A round cup, 84 mm in diameter at its widest, slides up and down through the underside of a mower's chassis. A rubber wiper seals the gap, and the moving cup tries to drag it out of its seat. Design the part that keeps it in.

Datum: the cup's axis and the flat underside of the chassis, with which the wiper is flush. The wiper's solid rim runs from radius 44.6 to 47 mm. Its lip lies inside that, and is pushed out to radius 42.9 mm by the cup; it must stay free. The chassis offers three bosses for 2.9 mm screws at radius 53 mm, 120° apart.

The drag is about 25 N downward. The blade shield rises to 6.5 mm below the datum near the cup, and to 7.5 mm below it at the bosses. Wet clippings and stones get in here. Yearly need: 20,000.

A flat ring is enough. Its bore of 87 mm leaves the lip 0.6 mm and the cup 1.5 mm a side, yet covers the wiper's whole rim. Outside it measures 101 mm, so it also bears on the chassis round the seat.

Three ears of 9 mm carry the screws, which keeps the rest of the ring only 7 mm wide. Each screw holds 25 / 3, or about 8 N.

Height is scarce under the chassis. The ring is 2.2 mm thick, and the screw heads add 2.4 mm. That makes 4.6 mm, and leaves 2.9 mm above the raised shield at the bosses.

PP-GF30 stays stiff and keeps its size in wet grass. The ring is injection moulded and parted at the face that lies on the chassis, with its rim, ears and bore drafted away from there.

The part in FreeCAD (millimetres):

```python
"""Wiper retainer. Screwed under the wiper's seat, it keeps the cup from dragging the wiper out.

z = 0 is the ring's lower face; its upper face, at z = 2.2, lies on the chassis.
"""

import math
import FreeCAD as App
import Part
from FreeCAD import Vector

THIN = 2.2
SMALL_CLEAR = 3.3
CUP_D = 84
WIPER_R = 47
WIPER_SCREW_R = 53


def slope(degrees):
    return math.tan(math.radians(degrees))


def round_about(radius, count, start=0.0):
    return [(radius * math.cos(a), radius * math.sin(a)) for a in (math.radians(start + 360 * k / count) for k in range(count))]


def peg(d, start, end, at=(0, 0), draft=0.0, seam=0.0):
    """A round boss, pin or hole along z: d at its start, narrower by its draft toward its end (wider, if that is negative)."""
    end_r = d / 2 - abs(end - start) * slope(draft)
    (low, low_r), (high, high_r) = sorted([(start, d / 2), (end, end_r)])
    base = Vector(at[0], at[1], low)
    if draft == 0:
        shape = Part.makeCylinder(d / 2, high - low, base)
    else:
        shape = Part.makeCone(low_r, high_r, high - low, base)
    return shape.rotated(base, Vector(0, 0, 1), seam)


def wiper_screws():
    return round_about(WIPER_SCREW_R, 3, 90)


# The seams lie where the ring and the bosses overlap, so that they split no outer face
ring = peg(2 * WIPER_R + 7, THIN, 0, draft=1, seam=90)
bosses = [peg(9, THIN, 0, p, 1, seam=math.degrees(math.atan2(-p[1], -p[0]))) for p in wiper_screws()]
retainer = ring.multiFuse(bosses).removeSplitter()

retainer = retainer.cut(peg(CUP_D + 3, THIN + 1, -1, draft=-1))
for p in wiper_screws():
    retainer = retainer.cut(peg(SMALL_CLEAR, -1, THIN + 1, p))

result = retainer.removeSplitter()
Part.show(result)
```
